A small pulse-driven petrol pump needs a seal between its cast body and its diaphragm. Measured from the pump chamber's centre (right, up), the joint face spans −22.1 to 8.4 mm and −14.4 to 13.9 mm, with its upper left corner sloped. M3 screws pass at (−17.7, 4.7), (−17.7, −10.5), (4.5, −10.5) and (4.5, 10). The chamber is 12 mm across. A 3 mm fuel passage lies at (−16.8, −1) and a 2 mm air passage at (−1, −11.5). At (−10.8, −4) a diaphragm flap, 3.4 mm wide and hinged 5 mm below that point, opens through this seal; at (−10.8, 6.8) another flap must seat on it over a 2 mm port. Pressure reaches 0.5 bar. The diaphragm shows a tab at the right edge from −2.5 mm upward, and an inspector must see that this seal is fitted too. We need 100,000 a year.

The piece must seal separate passages and also serve as a valve seat, so it has to be flat, fuel-proof and slightly compressible. Gasket card 0.5 mm thick does this; clamping takes about 0.04 mm of it.

Die-cutting makes the whole outline and all holes in one stroke. The narrowest web, between the air passage and the lower edge, is 1.9 mm.

The opening flap gets a window 5 mm wide and 7.5 mm long, which leaves 0.8 mm beside the flap. The other flap gets only a 2 mm hole, so 0.7 mm of the flap rests on card at each side.

A tab stands 4.5 mm out from the right edge. It starts 4.3 mm below the chamber's centre, 1.8 mm lower than the diaphragm's tab, so both can be seen after assembly.

The model, in FreeCAD:

```python
"""Inner pump gasket. The pump chamber's centre lies at PUMP_AT, not at the origin; z = 0 is the face on the body."""

from math import asin, atan2, hypot, tan
import FreeCAD as App
import Part
from FreeCAD import Vector

AXIS_Z = 16.5  # height of the fuel passage
SCREW_HOLE = 3.2
PUMP_R = 3.9
PUMP_KNEE = -5
PUMP_LEFT, PUMP_SCREWS = -20.6, [(-16.2, 22.2), (-16.2, 7), (6, 7), (6, 27.5)]
GASKET_T = 0.5
TAB_OUT = 14.4
TAB_TOP = 29
TAB_BOTTOMS = (13.2, 15, 17.1)
PUMP_AT = (1.5, 17.5)
PUMP_D = 12
INLET_VALVE, OUTLET_VALVE, VALVE_PORT = (-9.3, 13.5), (-9.3, 24.3), 2
FLAP_L = 5
WINDOW_W = 5
SCREEN_AT = (-15.3, AXIS_Z)
SCREEN_WELL = 3
PULSE_AT = (0.5, 6)
PULSE_D = 2


def outline(corners):
    """A sheet from corners (x, y) or (x, y, radius)."""
    points = [Vector(c[0], c[1], 0) for c in corners]
    sheet = Part.Face(Part.makePolygon(points + points[:1])).extrude(Vector(0, 0, GASKET_T))
    for x, y, r in (c for c in corners if len(c) == 3):
        middle = Vector(x, y, GASKET_T / 2)
        edge = min(sheet.Edges, key=lambda e: e.CenterOfMass.distanceToPoint(middle))
        sheet = sheet.makeFillet(r, [edge])
    return sheet


def disc(at, diameter):
    return Part.makeCylinder(diameter / 2, GASKET_T, Vector(at[0], at[1], 0))


def window(at, width=WINDOW_W):
    """The room that a valve flap opens into."""
    x, y = at
    left, right = Vector(x - width / 2, y, 0), Vector(x + width / 2, y, 0)
    flap = Vector(0, FLAP_L, 0)
    sides = Part.makePolygon([left, left - flap, right - flap, right])
    arc = Part.Arc(right, Vector(x, y + width / 2, 0), left).toShape()
    return Part.Face(Part.Wire(sides.Edges + [arc])).extrude(Vector(0, 0, GASKET_T))


def pump_outline():
    (left, high), (_, low), (right, _), (_, top) = PUMP_SCREWS
    r, run, rise = left - PUMP_LEFT, PUMP_KNEE - left, top + PUMP_R - high
    slope = atan2(rise, run) - asin(r / hypot(run, rise))
    return outline([(PUMP_LEFT, low - PUMP_R, PUMP_R), (right + PUMP_R, low - PUMP_R, PUMP_R), (right + PUMP_R, top + PUMP_R, PUMP_R),
                    (PUMP_KNEE, top + PUMP_R, 3), (PUMP_LEFT, top + PUMP_R - (run + r) * tan(slope), r)])


def pump_sheet(tab_bottom):
    """What this gasket, the diaphragm and the gasket on the diaphragm's other side share; their staggered tabs show the order."""
    tab = outline([(8, tab_bottom), (TAB_OUT, tab_bottom, 4.3), (TAB_OUT, TAB_TOP, 3), (8, TAB_TOP)])
    sheet = pump_outline().fuse(tab).removeSplitter()
    holes = [disc(at, SCREW_HOLE) for at in PUMP_SCREWS]
    holes += [disc(SCREEN_AT, SCREEN_WELL), disc(PULSE_AT, PULSE_D)]
    return sheet.cut(holes)


tab_bottom = TAB_BOTTOMS[0]
opens = INLET_VALVE
seats = OUTLET_VALVE

gasket = pump_sheet(tab_bottom).cut([window(opens), disc(seats, VALVE_PORT), disc(PUMP_AT, PUMP_D)])

result = gasket
Part.show(result)
```
